- The moving column of a bottle jack: it carries 117.7 kN from an extension screw down to a piston, and 150% of that in the proof test.
- Datum: the piston's shoulder, on which it stands. The piston has a spigot 25.03 mm in diameter and 30 mm long, to be a press fit.
- The extension screw is Tr 24 x 4. Its saddle, 30.6 mm across underneath, comes to rest 141 mm above the datum.
- The screw is 98 mm long below the saddle and rises 60 mm. A 24 mm stop washer on its foot must then end its travel.
- The screw's thread runs out in the 7 mm under the saddle.
- A nut with a 32 mm bore and an O-ring guides the outside over 122 mm of travel.
- Rain, grit and long storage; 50,000 a year.

It has to be hollow for the screw, so I start from 42CrMo4 tube, quenched and tempered to a yield of 750 MPa. Outside it is 31.9 mm, 0.1 mm under the nut's bore, ground and hard chromed against rust and grit.

The inside is 24.5 mm, which lets the 24 mm stop washer pass. The thread is kept to 30 mm, from 103 to 133 mm above the foot; its lower end is the ledge that stops the washer after 60 mm. Above it, 8 mm of clear bore takes the screw's run-out when the saddle is down. At the foot the bore opens to 25 mm for the piston's spigot.

The tightest spot is the ring under the saddle: 264 mm², so 446 MPa at the rating and 669 at proof load. That is under yield for a central load. An off-centre load adds bending, for which this wall has little reserve.

The part in CadQuery (millimetres):

```python
"""Ram."""

from math import radians, tan
import cadquery as cq

CLOSED = 198
FLOOR = 17  # height of the jack's floor, on which the piston rests when down
RAM_D, RAM_PLAY, RAM_BORE, RAM_THREAD_L, RAM_LEAD_IN = 32, 0.1, 24.5, 38, 8
PISTON_H = 31
PISTON_SPIGOT = 25
PISTON_SPIGOT_L = 30
SADDLE_H = 9
PITCH = 4
NUT_CREST = 20
NUT_ROOT = 24.4
GROOVE_TIP = 1.45
RUN_OUT = 6
RAM_L = CLOSED - SADDLE_H - FLOOR - PISTON_H


def turned(*profile):
    """Revolves a profile of (diameter, z) points about Z."""
    return (
        cq.Workplane("XZ")
        .polyline([(d / 2, z) for d, z in profile])
        .close()
        .revolve(360, (0, 0, 0), (0, 1, 0))
    )


def thread_turn(root, crest):
    """One turn of a trapezoidal groove, from z = 0 upward."""
    past = crest + (0.6 if crest > root else -0.6)
    wide = GROOVE_TIP / 2 + abs(past - root) / 2 * tan(radians(15))
    helix = cq.Wire.makeHelix(PITCH, PITCH, root / 2)
    return (
        cq.Workplane("XZ")
        .polyline([(root / 2, -GROOVE_TIP / 2), (past / 2, -wide), (past / 2, wide), (root / 2, GROOVE_TIP / 2)])
        .close()
        .sweep(cq.Workplane(obj=helix), isFrenet=True)
    )


outside = RAM_D - RAM_PLAY
ram = turned(
    (PISTON_SPIGOT + 1, 0), (outside, 0), (outside, RAM_L - 1.2), (outside - 1, RAM_L), (RAM_BORE, RAM_L), (RAM_BORE, RAM_L - RAM_LEAD_IN),
    (NUT_CREST, RAM_L - RAM_LEAD_IN), (NUT_CREST, RAM_L - RAM_THREAD_L), (RAM_BORE, RAM_L - RAM_THREAD_L),
    (RAM_BORE, PISTON_SPIGOT_L + 1), (PISTON_SPIGOT, PISTON_SPIGOT_L + 1), (PISTON_SPIGOT, 0.5),
)
groove = thread_turn(NUT_ROOT, NUT_CREST)
for turn in range(RAM_THREAD_L // PITCH):
    ram = ram.cut(groove.translate((0, 0, RAM_L - RUN_OUT - PITCH / 2 - turn * PITCH)))

result = ram
```
